This rib stands in a UAV's wing, 1,020 mm from the aircraft's centre. It keeps the wing's section true and the main spar upright.

Datum: the flap hinge line, x forward, z up.

- The skins' inner faces lie at z = 53 and −42 at x = 55, and at 76 and −45 at x = 250. They meet at x = 462.
- The main spar is an 8 mm plate centred on x = 250.3. It ends about 6 mm short of each skin's inner face. The rib is threaded on from the wing tip.
- A closing web has its front face at x = 55.
- Rigid foam lines the skins in both neighbouring bays, and must stay joined through the leading edge.
- Leads pass in a bush for a 20 mm hole at x = 205, z = 8.
- Load: about 400 N of lift into the spar.
- 24 a year.

With 400 N to pass on and foam on both faces, this rib can be a light plate: 3 mm aluminium 6061, cut by laser in one go with all its openings.

Because it is threaded on from the tip, the spar passes through a closed slot, 8.3 mm wide, with nearly 6 mm of rib left above and below. The lift bears there on 8 × 3 mm, at 17 MPa. The rear edge stops 0.1 mm from the web, for glue.

The front ends at x = 448, so that 14 mm of foam runs on past it inside the leading edge and joins the bays.

The rest is lightened: a 64 mm round hole behind the spar, and ahead of it a straight-sided window from x = 276 to 422 that keeps a rim of 12 to 17 mm along the skins. The 20 mm hole takes the leads' bush.

CAD program (build123d, mm):

```python
"""Second rib."""

import functools
import math
from build123d import *

Z = Vector(0, 0, 1)
PORT, STARBOARD = UPPER, LOWER = SIDES = 1, -1
BOND = 0.1
SLIP = 0.2  # play of a tube or spar in a cut hole
STUB_Y = 245
ROOT, TIP = (230, 498, 800, 0.18), (3200, 371, 472, 0.16)  # y, leading edge, chord, thickness
CAMBER, CAMBER_AT = 0.04, 0.4
WING_WALL, SKIN_START, SKIN_END = 2, STUB_Y + 3, 18
MAIN_SPAR_X, MAIN_SPAR_T, REAR_SPAR_X, REAR_SPAR_T, SPAR_MARGIN = 250.3, 8, 54, 4, 8
WEB_T = 2
TORQUE_TUBE = (135, 11)
TORQUE_D = 90
FORMERS = {"first": 470, "second": 1020, "third": 1250, "fourth": 1475, "fifth": 1820, "sixth": 2600}
RIBS = dict(sorted({"root": (SKIN_START, 6), "boom": (689, 6), "flap": (785, 6), "hinge": (2160, 6), "aileron": (3032, 6), "tip": (TIP[0] - 4, 4),
                    **{name: (y, 6 if name == "fourth" else 3 if y < 1500 else 2) for name, y in FORMERS.items()}}.items(), key=lambda rib: rib[1]))  # inboard face, thickness
ROOT_RIBS = ("root", "first", "boom", "flap")  # welded to the torque tube and the socket's webs
CABLE_X, CABLE_Z, CABLE_HOLE = 205, 8, 20
RIB_RIM, RIB_HOLE_X, ROOT_WINDOW = 13, 112, (-150, 28)  # metal round a window in a rib; its round hole; the ends of the window in the root rib's tail
CORE_LINK = 14
LIGHT_X = 318
LIGHT_Z = 8
HINGE_D = 6
LUG_R = 11
SURFACES = {"flap": ("flap", "hinge", 64, -16), "aileron": ("hinge", "aileron", 50, -5)}  # ribs at its ends, horn, height of the servo shaft
FLAP_LUG_H = 28
SERVO_HOLES = (60.5, 19.5)
SERVO_OFFSET = 13
SERVO_BOSS = 12
ARM = 38
ROD_LENGTH = 115
CRANKS = {"flap": (27, 35, 105), "steering": (ARM, 0, 185)}  # where they differ: arm, how far it leans back at rest, pushrod


def circle_of(radius, count, start=45):
    return [(radius * math.cos(a), radius * math.sin(a)) for a in (math.radians(start + 360 * k / count) for k in range(count))]


def cylinder(at, along, d, length):
    return Solid.make_cylinder(d / 2, length, Plane(origin=at, z_dir=along))


def drill(spots, along, d, depth):
    """Plain holes, or tapped through holes at the major diameter."""
    add([cylinder(at, along, d, depth) for at in spots], mode=Mode.SUBTRACT)


def pierce(spots, d):
    """Round holes in the sketch at hand."""
    add([Pos(*at) * Face(Wire.make_circle(d / 2)) for at in spots], mode=Mode.SUBTRACT)


def spline(points):
    return Edge.make_spline([Vector(p) for p in points], parameters=list(range(len(points))))


def closed(*runs):
    """A wire through splines (lists of points) and single points, joined by straight lines."""
    ends = [(Vector(r[0]), Vector(r[-1])) if isinstance(r, list) else (Vector(r), Vector(r)) for r in runs]
    edges = []
    for run, (_, end), (start, _) in zip(runs, ends, ends[1:] + ends[:1]):
        edges += [spline(run)] if isinstance(run, list) else []
        edges += [Edge.make_line(end, start)] if (start - end).length > 1e-5 else []
    return Wire(edges)


def flat(wire):
    """The face inside a wire of the xy plane, looking up."""
    face = Face(wire)
    return face if face.normal_at().Z > 0 else -face


def solve(function, value, low, high):
    """Where a steadily rising or falling function takes the value."""
    rising = function(high) > function(low)
    for _ in range(26):
        middle = (low + high) / 2
        low, high = (middle, high) if (function(middle) < value) == rising else (low, middle)
    return (low + high) / 2


def naca_half(u, thickness):
    return 5 * thickness * (0.2969 * math.sqrt(u) - 0.126 * u - 0.3516 * u ** 2 + 0.2843 * u ** 3 - 0.1015 * u ** 4)


def camber(u):
    return CAMBER * (1 - ((u - CAMBER_AT) / (CAMBER_AT if u < CAMBER_AT else 1 - CAMBER_AT)) ** 2)


def foil_point(section, v, grow, cambered=True):
    """v is the root of the fraction of the chord, negative on the lower face."""
    _, nose, chord, thickness = section

    def point(v):
        mean = (camber(v * v) - camber(nose / chord) * v * v * chord / nose) * cambered
        return nose - chord * v * v, chord * (mean + math.copysign(naca_half(v * v, thickness), v))
    (x, z), (x0, z0), (x1, z1) = point(v), point(v - 1e-5), point(v + 1e-5)
    step = math.hypot(x1 - x0, z1 - z0)
    return x + grow * (z1 - z0) / step, z - grow * (x1 - x0) / step


@functools.cache
def foil(section, face, grow, end, cambered=True):
    """One face from the leading edge back to x = end."""
    last = solve(lambda v: foil_point(section, face * v, grow, cambered)[0], end, 0.05, 1)
    points = [foil_point(section, face * last * k / 20, grow, cambered) for k in range(21)]
    return [(points[0][0], 0), *points[1:-1], (end, points[-1][1])]


def along_wing(y, root, tip):
    return root + (tip - root) * (y - ROOT[0]) / (TIP[0] - ROOT[0])


def wing_face(y, face, grow=0, end=SKIN_END):
    return [(along_wing(y, a[0], b[0]), along_wing(y, a[1], b[1])) for a, b in zip(foil(ROOT, face, grow, end), foil(TIP, face, grow, end))]


def wing_z(x, y, face, grow=0):
    if x < SKIN_END:
        return wing_face(y, face, grow, x)[-1][1]
    points = wing_face(y, face, grow)
    return next(z0 + (z1 - z0) * (x - x0) / (x1 - x0) for (x0, z0), (x1, z1) in zip(points, points[1:]) if x1 <= x)


def trailing_edge(y):
    (x0, z0), (x1, z1) = (foil_point(s, 1, 0) for s in (ROOT, TIP))
    return Vector(along_wing(y, x0, x1), y, along_wing(y, z0, z1) - 1)


def crank(name):
    return CRANKS.get(name.split()[-1], (ARM, 0, ROD_LENGTH))


def servo_x(name, horn, shaft_z=0):
    """How far ahead of its hinge a servo's shaft lies, for the horn to stand square."""
    arm, lean, length = crank(name)
    down, back = circle_of(arm, 1, lean)[0]
    return round(back + math.sqrt(length ** 2 - (shaft_z - down + horn) ** 2), 2)


SERVO_X = {name: servo_x(name, horn, shaft) for name, (_, _, horn, shaft) in SURFACES.items()}


def servo_screws(x=0, z=0):
    return [(x + SERVO_OFFSET + a * SERVO_HOLES[0] / 2, z + b * SERVO_HOLES[1] / 2) for a in SIDES for b in SIDES]


def servo_seat(x, z):
    pierce([(x, z)], SERVO_BOSS + 1)
    pierce(servo_screws(x, z), 4)


def spar_edges(x, t, y):
    """Bottom and top of a spar at y; the ribs bridge it."""
    y = max(y, RIBS["root"][0])
    return [round(face * (min(face * wing_z(x + a * t / 2, y, face) for a in SIDES) - SPAR_MARGIN), 1) for face in (LOWER, UPPER)]


PANELS = {"root": (SKIN_START, sum(RIBS["boom"])), "tip": (RIBS["aileron"][0], TIP[0])}


def panel_plane(name, face):
    """The outer face of a fixed trailing panel: x along the trailing edge, z outward."""
    y0, y1 = PANELS[name]
    a, b = (trailing_edge(y) + Z * face * (WING_WALL + BOND) for y in (y0, y1))
    normal = (b - a).cross(Vector(SKIN_END, y0, wing_z(SKIN_END, y0, face)) - a)
    return Plane(origin=a, x_dir=b - a, z_dir=normal * math.copysign(1, normal.Z * face))


def panel_point(name, face, x, y, depth=0):
    plane = panel_plane(name, face).offset(-depth)
    n, o = plane.z_dir, plane.origin
    return Vector(x, y, o.Z - (n.X * (x - o.X) + n.Y * (y - o.Y)) / n.Z)


CORE_RIBS = list(RIBS)[1:-2]


def rib_nose(name):
    """A rib that stands in the core ends short of the leading edge."""
    return round(wing_face(sum(RIBS[name]), UPPER)[0][0] - WING_WALL - CORE_LINK)


def rib_window(lower, upper):
    with BuildSketch() as window:
        Polygon(*lower, *upper[::-1], align=None)
        fillet(window.vertices(), 6)
    return window.sketch


name = "second"

y, t = RIBS[name]
inset, panel = WING_WALL + BOND, {"root": "root", "boom": "root", "aileron": "tip", "tip": "tip"}.get(name)
end = SKIN_END if panel or name in ("flap", "hinge") else SKIN_END + 4 if name == "first" else REAR_SPAR_X + WEB_T / 2 + BOND
upper, lower = (wing_face(y + t, face, -inset, end) for face in (UPPER, LOWER))
if panel:
    edge = [[panel_point(panel, face, x, y + t, inset) for x in (SKIN_END - 0.5, trailing_edge(y + t).X + 12)] for face in (LOWER, UPPER)]
    tail = [(p.X, p.Z) for p in (*edge[0], *edge[1][::-1])]
elif name == "flap":
    tail = [(trailing_edge(y).X, trailing_edge(y).Z + a) for a in (-1.5, 1.5)]
else:
    tail = []
with BuildPart() as part:
    with BuildSketch(Plane.XZ):
        add(flat(closed(upper[::-1] + lower[1:], *tail)))
        if name in CORE_RIBS:
            with Locations((rib_nose(name), 0)):
                Rectangle(50, 200, align=(Align.MIN, Align.CENTER), mode=Mode.SUBTRACT)
        if name in ("hinge", "fourth"):
            root = 2 * LUG_R if name == "hinge" else FLAP_LUG_H / 2
            Circle(LUG_R)
            Polygon((0, -LUG_R), (end + 1, -root), (end + 1, root), (0, LUG_R), align=None)
        if name != "tip":
            for x, thick in ((MAIN_SPAR_X, MAIN_SPAR_T), (REAR_SPAR_X, REAR_SPAR_T))[:1 + (name in ROOT_RIBS[:3])]:
                bottom, top = spar_edges(x, thick, y)
                with Locations((x, (bottom + top) / 2)):
                    Rectangle(thick + 0.3, top - bottom + SLIP, mode=Mode.SUBTRACT)
            pierce([(CABLE_X, CABLE_Z)], 16.3 if name == "root" else CABLE_HOLE)
            if name in ROOT_RIBS[:3]:
                pierce([TORQUE_TUBE], TORQUE_D + SLIP if name == "first" else 52)
            if name not in (*ROOT_RIBS[:3], "hinge", "aileron"):
                bottom, top = spar_edges(RIB_HOLE_X, 40, y)
                pierce([(RIB_HOLE_X, round((bottom + top) / 2))], min(round(0.75 * (top - bottom)), 64))
            rear, front = round(MAIN_SPAR_X) + 2 * RIB_RIM, rib_nose(name) - 2 * RIB_RIM
            add(rib_window(*([(x, round(wing_z(x, y, face) - face * (inset + RIB_RIM))) for x in stations]
                             for face, stations in ((LOWER, (rear, front)), (UPPER, (rear, (rear + front) / 2, front))))), mode=Mode.SUBTRACT)
            if name == "root":
                add(rib_window(*([(x, round(panel_point(panel, face, x, y, inset + RIB_RIM).Z)) for x in ROOT_WINDOW] for face in (LOWER, UPPER))), mode=Mode.SUBTRACT)
        else:
            pierce([(LIGHT_X, LIGHT_Z)], 12.5)
        if name in ("flap", "fourth", "hinge", "aileron", "tip"):
            pierce([(0, 0)], HINGE_D + (0.5 if name == "tip" else 0.1))
        for kind, (_, outer, _, shaft) in SURFACES.items():
            if outer == name:
                servo_seat(SERVO_X[kind], shaft)
    extrude(amount=t / 2, both=True)
    if name == "hinge":
        drill([(0, 0, 0)], -Z, 4, LUG_R + 2)

result = part.part
```
